This casing houses the gears of one driven wheel of a floor robot, and carries that wheel. Datum: the wheel's axis; x fore and aft, y up, z outward from the joint with a flat cover.
1. Three gear pins, 2 × 18, at (12, 0), (9.9, 11.8) and (−2.1, 11.8), starting at z 0.9, 0.15 and −0.6. Their gears, 18.7 across, end at z 16.5, 13 and 9.5; the axle's gear ends at 16.8.
2. A 5 × 3 bush for the 3 mm axle, z 20.5 to 23.5.
3. The tyre, 45 × 14, centred at z 28. Its hub is hollow toward the case, 33 across, and the hub's core starts at z 23.8. Splashes must stay round it; the robot has a wall at z 37.8.
4. Two bosses for 2.6 screws at x ±31.4, z 28, tops at y −4.
5. Floor at y −12.3, deck at 24, with a deck rib down to 23.3 at z 17. Low curbs at x ±28.9.
6. 60 N upward at the tyre.
7. One piece for both sides, 400,000 a year.
8. The cover, 1.6 thick, with three 2.2 × 6.5 screws at (−24.8, 19.8), (−24.8, −8.2) and (24.8, 6.5), and two dowels, 1.65 across and 2 long, at (24.8, 19.8) and (24.8, −8.2). It carries the motor, whose pinion, 7.3 across, stands at (−13.5, 8.1); the shaft ends at z 7.4.

The 60 N at the tyre decides where the case is held. I put its two ears at z 28, in the wheel's own plane, so the load doesn't tip the case and each screw takes 30 N. The drafted roof passes 0.1 mm under the deck's rib, which backs it up when the case gives.

The gear room is a box 17 deep with 1.6 mm walls. Posts rise from its floor to each gear, bored 0.6 deeper than the pins need, since pins come over length.

The end walls run on to z 37.2, 0.6 short of the robot's wall, and so become fenders before and behind the tyre. The roof is open over x ±13 and the bottom over ±23, where the tyre would touch.

ABS, injection moulded, gives all of this in one piece. The ears' vertical holes lie across the mould's opening. So does the space behind each ear, toward the joint, where the drafted end wall widens by 0.4 mm and would trap the steel. One slide with an arm at each end, drawn along y, forms the holes and these spaces.

The model, in build123d:

```python
"""Gear case."""

import functools
import math
from build123d import *

ADD = Mode.ADD
CUT = Mode.SUBTRACT
SIDES = (1, -1)  # the case's two ends, along x
DRAFT = 1
RIB_DRAFT = 0.5
THIN = 1.6
PLAY, COVE = 0.2, 0.8  # running fits; inside corners of mouldings
TINY, SMALL, MEDIUM, LARGE = 2, 2.2, 2.6, 2.9
PILOT = {TINY: 1.6, SMALL: 1.75, MEDIUM: 2.05, LARGE: 2.3}
CLEAR = {TINY: 2.1, SMALL: 2.4, MEDIUM: 2.9, LARGE: 3.2}
MODULE = 0.5
PINION = 12
WHEEL = 36
WHEEL_FACE, PINION_FACE, PIN_D = 3, 4, 2
LAYER = WHEEL_FACE + 0.5
CLUSTER_L = WHEEL_FACE + PINION_FACE
CENTRES = MODULE * (PINION + WHEEL) / 2
LONG_PIN = 18
PIN_ROOM = 0.6
WHEEL_X = 98
FENDER_Z = 37.2
FENDER_GAPS = (13, 23)
AXLE_D = 3
BUSH_D, BUSH_L, BUSH_Z = 5, 3, (-1, 20.5)  # sintered bushes in cover and case
UNIT_X, CASE_DEPTH, CASE = 70, 17, (-28.5, 28.5, -11.9, 23.5)
TRAIN_ANGLES, FIRST_LAYER = (0, 100, 180, 198), 2.5  # from the axle to the motor
CASE_SCREWS, CASE_DOWELS = [(-24.8, 19.8), (-24.8, -8.2), (24.8, 6.5)], [(24.8, 19.8), (24.8, -8.2)]
EAR_X, EAR_Y, EAR_Z, EAR_T, EAR_W = 31.4, -4, WHEEL_X - UNIT_X, 3, 10  # in the wheel's own plane


def polar(r, angle, at=(0, 0)):
    return at[0] + r * math.cos(math.radians(angle)), at[1] + r * math.sin(math.radians(angle))


def tan(angle):
    return math.tan(math.radians(angle))


def outline(*corners):
    """A polygon; a third number rounds that corner."""
    with BuildSketch() as sketch:
        Polygon(*[c[:2] for c in corners], align=None)
        for c in corners:
            if len(c) > 2:
                fillet(sketch.vertices().sort_by_distance(c[:2])[0], c[2])
    return sketch.sketch


def slab(x0, x1, y0, y1, r=0, grow=0):
    x0, x1, y0, y1 = min(x0, x1) - grow, max(x0, x1) + grow, min(y0, y1) - grow, max(y0, y1) + grow
    return blocks([((x0 + x1) / 2, (y0 + y1) / 2)], x1 - x0, y1 - y0, r and r + grow)


def blocks(spots, w, h, r=0):
    with BuildSketch() as sketch:
        with Locations(*spots):
            RectangleRounded(w, h, r) if r else Rectangle(w, h)
    return sketch.sketch


def discs(spots, d):
    with BuildSketch() as sketch:
        with Locations(*spots):
            Circle(d / 2)
    return sketch.sketch


def disc(d, at=(0, 0)):
    return discs([at], d)


def prism(sketch, z0, z1, angle=DRAFT, r=0):
    """The sketch at z0, drawn to z1 and narrowing on the way by the draft angle; r rounds its edges at z1."""
    way, solids = math.copysign(1, z1 - z0), []
    for face in sketch.faces():
        with BuildPart() as one:
            extrude(Pos(0, 0, z0) * face, abs(z1 - z0), dir=(0, 0, way))
            if angle:
                draft([f for f in one.faces() if abs(f.normal_at().Z) < 0.5], Plane((0, 0, z0), z_dir=(0, 0, way)), angle)
            if r:
                fillet(one.edges().group_by(Axis.Z)[-1 if way > 0 else 0], r)
        solids.append(one.part.solid())
    return Part(solids)


def pad(sketch, z0, z1, angle=DRAFT, mode=ADD, r=0):
    add(prism(sketch, z0, z1, angle, r), mode=mode)


def pocket(sketch, z0, z1, angle=DRAFT, r=0):
    pad(sketch, z0, z1, angle, CUT, r)


def holes(spots, d, z0, z1, angle=0):
    pocket(discs(spots, d), z0, z1, angle)


def lathed(*corners):
    """A solid of revolution about z from (r, z) corners."""
    with BuildPart() as part:
        revolve(Plane.XZ * outline(*corners), Axis.Z)
    return part.part


TRAIN = functools.reduce(lambda spots, a: [*spots, polar(CENTRES, a, spots[-1])], TRAIN_ANGLES, [(0, 0)])  # axle, three clusters, motor


def cluster_z(k):
    """Where cluster k (1 next to the axle, 3 next to the motor) starts along its pin."""
    return FIRST_LAYER + (3 - k) * LAYER


def pin_z(k):
    """The floor of the cover's bore for that cluster's pin."""
    return (3 - k) * 0.75 - 0.6


def ear_holes(y0, y1):
    return Part([Solid.make_cylinder(CLEAR[MEDIUM] / 2, y1 - y0, Plane((s * EAR_X, y0, EAR_Z), z_dir=(0, 1, 0))) for s in SIDES])


def bush_seat(floor_z, shoulder_z):
    """A press seat with a lead-in, over a clearance hole for the axle."""
    clear, seat, mouth_z = AXLE_D / 2 + 0.5, BUSH_D / 2 - 0.03, shoulder_z + BUSH_L
    return lathed((0, floor_z), (clear - 0.05, floor_z), (clear, shoulder_z), (seat, shoulder_z), (seat, mouth_z - 0.3), (seat + 0.3, mouth_z), (0, mouth_z))


def pin_bore(spots, floor_z, mouth_z):
    """Drafted bores that locate a gear's pin at their floor."""
    holes(spots, PIN_D + 0.02 + 2 * abs(mouth_z - floor_z) * tan(RIB_DRAFT), mouth_z, floor_z, RIB_DRAFT)


back, (over, under) = CASE_DEPTH + THIN, FENDER_GAPS
posts = CASE_SCREWS + CASE_DOWELS
with BuildPart() as case:
    pad(slab(*CASE, 3.6), 0, FENDER_Z)
    pocket(slab(*CASE, 3.6, -THIN) - blocks([(x + math.copysign(2, x), y) for x, y in posts], 9.2, 5.2, 2.5), 0, CASE_DEPTH, r=COVE)
    # The end walls run on as fenders before and behind the tyre, and carry the ears
    pocket(slab(*CASE, 3.6, -1.85) + slab(-over, over, 0, CASE[3] + 2) + slab(-under, under, CASE[2] - 2, 0), FENDER_Z, back, RIB_DRAFT, COVE)
    holes(posts, PILOT[SMALL], 0, 7, RIB_DRAFT)
    holes(posts, 2.6, back, 8.4, DRAFT)
    for k in (1, 2, 3):
        floor = pin_z(k) + LONG_PIN + PIN_ROOM
        pad(disc(4.6, TRAIN[k]), back, floor + 1.1, 0)
        pad(disc(4.6, TRAIN[k]), CASE_DEPTH, cluster_z(k) + CLUSTER_L + PLAY)
        pin_bore([TRAIN[k]], floor, cluster_z(k) + CLUSTER_L)
    pad(disc(BUSH_D + 3), back, BUSH_Z[1] + BUSH_L)
    add(bush_seat(CASE_DEPTH, BUSH_Z[1]), mode=CUT)
    ears = blocks([(s * (EAR_X - 0.4), EAR_Y + EAR_T / 2) for s in SIDES], 7.4, EAR_T + EAR_W * tan(RIB_DRAFT))
    pad(ears, EAR_Z - EAR_W / 2, EAR_Z + EAR_W / 2, RIB_DRAFT)
    add(ear_holes(EAR_Y - 1, EAR_Y + EAR_T + 1), mode=CUT)

result = case.part
```
